Sixty brackets a year are needed to carry a welding wire spool beside a robot's turret. The datum is a machined pad, 60 mm across, with three M8 threads on a 38 mm circle, one of them straight above its centre; the spool's axle, held by an M16 bolt, lies 300 mm above it and 99 mm to the rear, and the spool, 300 mm in diameter and 100 wide, starts 8 mm from the bracket's face. Spool and hub weigh 17 kg and the carriage can brake at 1 g, while an M16 fitting for the wire's conduit has to be held above the spool's rim, near its middle plane.

One bent plate can do both jobs: hold the axle and reach over the spool for the fitting. I laser-cut it from 8 mm S235 and give it a single bend.

The worst load is the spool swinging sideways at 1 g. At the pad's upper edge 167 N x 0.27 m, with about 10 N m from the overhanging weight, makes 55 N m. The plate is about 99 mm wide there, which gives 52 MPa. Higher up it narrows to about 77 mm, where the lever is shorter.

Above the axle the plate runs past the rim and ends in a 70 mm tab, bent at a 12 mm inner radius. Its 16.5 mm hole lies 54 mm from the plate's face, 4 mm off the spool's middle plane, so the wire swings about as far to one side as to the other while it unwinds. From a full spool it still turns by 20 to 30 degrees into the fitting. Cut edges are broken 0.3 mm, as hands come here at every spool change.

The model, in CadQuery:

```python
"""Spool arm. The pad's centre lies at (-44, 412, 0); x runs to the rear, y up and z toward the spool. Only SPOOL_PAD, SPOOL_ARM_TAPS and SPOOL_AT count x forward."""

import math
import cadquery as cq

CLEAR = {8: 9, 16: 17.5}  # clearance holes by screw size
EDGE_BREAK = 0.3  # of cut edges that a hand meets


def polar(radius, angle, centre=(0, 0)):
    return centre[0] + radius * math.cos(math.radians(angle)), centre[1] + radius * math.sin(math.radians(angle))


def ring(count, diameter, start=0, centre=(0, 0)):
    return [polar(diameter / 2, start + 360 * k / count, centre) for k in range(count)]


SPOOL_PAD = (44, 412)
SPOOL_ARM_TAPS = ring(3, 38, 90, SPOOL_PAD)
SPOOL_AT = (-55, 712)
SPOOL_TAB = ((84, 890), (178, 877))
SPOOL_TAB_WIDTH = math.dist(*SPOOL_TAB)
SPOOL_TAB_ANGLE = math.degrees(math.atan2(SPOOL_TAB[1][1] - SPOOL_TAB[0][1], SPOOL_TAB[1][0] - SPOOL_TAB[0][0]))
SPOOL_NECK = [(*polar(3, SPOOL_TAB_ANGLE - 90, end), 10) for end in SPOOL_TAB]  # its edges run square into the bend
SPOOL_ARM = [(-78, 378, 20), (-12, 378, 20), (44, 485, 60), (92, 545, 40), (108, 745, 60), SPOOL_NECK[1], (*SPOOL_TAB[1], 0),
             (*SPOOL_TAB[0], 0), SPOOL_NECK[0], (22, 775, 60), (12, 570, 40), (-78, 450, 40)]  # x, y, corner radius

T = 8
INNER = 1.5 * T  # radii of the bend
OUTER = INNER + T
TAB_TOP = OUTER + 70

# Flat plate with rounded corners
arm = cq.Workplane("XY").polyline([(x, y) for x, y, r in SPOOL_ARM]).close().extrude(T)
for x, y, r in SPOOL_ARM:
    if r:
        arm = arm.edges(cq.selectors.NearestToPointSelector((x, y, T / 2))).fillet(r)

# Bend and flange, drawn in section and extruded along the bend
along = cq.Vector(*polar(1, SPOOL_TAB_ANGLE), 0)
out = cq.Vector(*polar(1, SPOOL_TAB_ANGLE + 90), 0)
s = math.sqrt(0.5)
tab = (
    cq.Workplane(cq.Plane(origin=(*SPOOL_TAB[0], 0), xDir=out, normal=along))
    .moveTo(0, 0)
    .threePointArc((OUTER * s, OUTER - OUTER * s), (OUTER, OUTER))
    .lineTo(OUTER, TAB_TOP)
    .lineTo(INNER, TAB_TOP)
    .lineTo(INNER, OUTER)
    .threePointArc((INNER * s, OUTER - INNER * s), (0, T))
    .close()
    .extrude(SPOOL_TAB_WIDTH)
    .faces(">Z")
    .edges(cq.selectors.ParallelDirSelector(out))
    .fillet(10)
)
arm = arm.union(tab)

# Break the outline on both skins: all edges but those across the thickness and along the bend
arm = (
    arm.edges()
    .filter(lambda e: abs(e.Length() - T) > 1e-3 and abs(e.Length() - SPOOL_TAB_WIDTH) > 1e-3)
    .chamfer(EDGE_BREAK)
)

# Screw holes for the pad, the spool's axle and the flange
pad_holes = cq.Workplane("XY").pushPoints([(-x, y) for x, y in SPOOL_ARM_TAPS]).circle(CLEAR[8] / 2).extrude(T)
spool_hole = cq.Workplane("XY").center(-SPOOL_AT[0], SPOOL_AT[1]).circle(CLEAR[16] / 2).extrude(T)
tab_hole = (
    cq.Workplane(cq.Plane(origin=(*SPOOL_TAB[0], 0), xDir=along, normal=out * -1))
    .center(SPOOL_TAB_WIDTH - 24, OUTER + 42)
    .circle(16.5 / 2)
    .extrude(-(OUTER + 1))
)

result = arm.cut(pad_holes).cut(spool_hole).cut(tab_hole)
```
